- Carries heat from a motor controller to the aluminium disc under it. Datum: the disc's centre.
- The six transistors lie between x = −14 and 25.5 and between y = −17.5 and 17.5 mm. They lose 12 W together at full thrust.
- Board and disc are held 2.0 mm apart.
- Three live contacts end flush with the board's underside, at x = 22 and y = −11.5, 0 and 11.5.
- A lamp at the centre of the board shines down through a 7 mm hole in the disc.
- Screw bosses 9.6 mm wide at the foot stand at (±24.4, ±24.4).
- Must stay in place while the board is laid on.
- Vibration and damp; 3,000 a year.

The gap is fixed at 2.0 mm, but boards and mouldings vary, so the filler must be soft. Filled silicone sheet of 2.5 mm is squeezed by a fifth and touches both faces. It also insulates the three live contacts from the metal disc, which grease would not do safely.

The pad covers the whole transistor field, 39.5 × 35 mm. Less the lamp's hole and the rounded corners, that is 1,336 mm². Even a modest grade of 1 W/m·K would drop only 12 W × 2.0 mm / 1,336 mm² = 18 K, if the heat spreads evenly.

A 7 mm hole at the disc's centre lets the lamp through. Corners of 3 mm radius stay clear of the bosses. The pad is die-cut from self-adhesive sheet, so it keeps its place during assembly.

CAD program (CadQuery, mm):

```python
"""Thermal pad. Self-adhesive on the heat sink, under all six transistors; the lamp shines through its hole."""

import cadquery as cq

LENS_HOLE = 7
PAD_T = 2.5
BRIDGE = (-14, -17.5, 25.5, 17.5)

x0, y0, x1, y1 = BRIDGE

result = (
    cq.Workplane("XY")
    .center((x0 + x1) / 2, (y0 + y1) / 2)
    .rect(x1 - x0, y1 - y0)
    .extrude(PAD_T)
    .edges("|Z")
    .fillet(3)
    .cut(cq.Workplane("XY").circle(LENS_HOLE / 2).extrude(PAD_T))
)
```
